We need 2,400 ribs a year to stiffen the joint between a crane's pillar and its top flange.

The pillar is a pipe of 245 mm outside diameter. The flange is 345 mm across, and its underside is the datum for heights. Twelve M16 bolts on a 298 mm circle, the first at 0°, have their heads under the flange, with 24 mm flats and 30 mm washers. They go in from below and are tightened there. The ribs stand radially, midway between the bolts. A weld fillet runs round the pipe directly under the flange.

The head on the flange can tilt it with 3.9 kN m in any direction. The flange's top is machined after all welding. The crane stands indoors.

Twelve ribs share 3.9 kN m at a mean radius of 152 mm, so the worst one carries 2 x 3.9 / (12 x 0.152) = 4.3 kN. On 36 mm of contact under the flange a 10 mm plate sees 12 MPa. Laser-cut S235, welded in, is enough.

The thickness matters more for access. At 10 mm the rib's face stays 18.5 mm from the nearest washer, which leaves room for a socket on the 24 mm heads.

The rib reaches 48 mm out from the pipe, 2 mm short of the flange's rim, and runs 155 mm down, so that its pull spreads along the pipe. Its outer edge slopes in from 48 to 28 mm below a 20 mm land. A 12 mm cut at the inner corner clears the pipe's weld.

The model, in OpenSCAD:

```openscad
// Flange rib, drawn lying flat: x runs out from the pipe's wall, y is the height from the flange's underside, and z is the thickness.

$fn = 96;

PLATE = 10;
SNIPE = 12;
RIB_TOP = 48;
RIB_FOOT = 28;
RIB_H = 155;

linear_extrude(PLATE)
    polygon([
        [0, -SNIPE],
        [0, -RIB_H],
        [RIB_FOOT, -RIB_H],
        [RIB_TOP, -20],
        [RIB_TOP, 0],
        [SNIPE, 0]
    ]);
```
